- Job: the lower of two lugs that join a loader's angling dozer blade to its hitch. The blade swings on an upright kingpin through both.
- Datum: the kingpin's axis. The hitch's flat front face, 750 mm wide, stands 90 mm behind it.
- The kingpin is 34.9 mm in diameter and needs about 0.1 mm of play. Its hole must line up with the upper lug's, about 154 mm above.
- A steel thrust ring, 95 mm outside and 40 mm inside, is welded on top, round the pin. The blade's weight, about 1 kN, rests on it.
- Worst load: 41 kN from the pin toward the hitch, when the blade hits a kerb.
- Outdoors, with salt and grit.
- 200 a year.

The load runs straight back from pin to hitch, so a flat triangle suits it: narrow at the pin, wide where it is welded. I cut it from 19.05 mm S355 plate. On a 35 mm hole that gives 41,000 / (35 × 19.05) = 61 MPa of bearing pressure, which is low for this steel.

The nose has a radius of 50 mm. That leaves 32.5 mm of plate round the hole, and a 2.5 mm ledge outside the thrust ring. The ring is welded round its rear half only, where the plate is wider. The base is 348 mm wide, so the thrust enters the hitch's face over a long weld. Its ends run straight for 30 mm before the sides taper in.

Welding would pull a finished hole out of line with the upper lug's. So the 35 mm hole is bored to size after the ring and both lugs are welded on, in one line through the pair.

The part in FreeCAD (millimetres):

```python
"""Lower pivot lug."""

from math import acos, atan2, cos, dist, sin

import FreeCAD as App
import Part
from FreeCAD import Vector

HEAVY = 19.05
PIVOT_X = 600
KING_D = 35
HITCH_X = 690
PIVOT_LUG = (HITCH_X - PIVOT_X, 30, 50)  # reach, straight side, nose radius
LOWER_BASE = 348


def tangent(point, centre, radius, side):
    """Where a line from the point touches a circle."""
    a = atan2(point[1] - centre[1], point[0] - centre[0]) + side * acos(radius / dist(point, centre))
    return centre[0] + radius * cos(a), centre[1] + radius * sin(a)


def lug(reach, side, nose, base, thickness, hole):
    """A triangular lug round its pin."""
    left, right = [(reach - side, s * base / 2) for s in (1, -1)]
    touch = tangent(left, (0, 0), nose, 1), tangent(right, (0, 0), nose, -1)
    z = -thickness / 2
    outline = [touch[0], left, (reach, left[1]), (reach, right[1]), right, touch[1]]
    points = [Vector(x, y, z) for x, y in outline]
    sides = Part.makePolygon(points)
    arc = Part.Arc(points[-1], Vector(-nose, 0, z), points[0]).toShape()
    plate = Part.Face(Part.Wire(sides.Edges + [arc])).extrude(Vector(0, 0, thickness))
    pin = Part.makeCylinder(hole / 2, thickness + 2, Vector(0, 0, z - 1))
    return plate.cut(pin)


result = lug(*PIVOT_LUG, LOWER_BASE, HEAVY, KING_D)
Part.show(result)
```
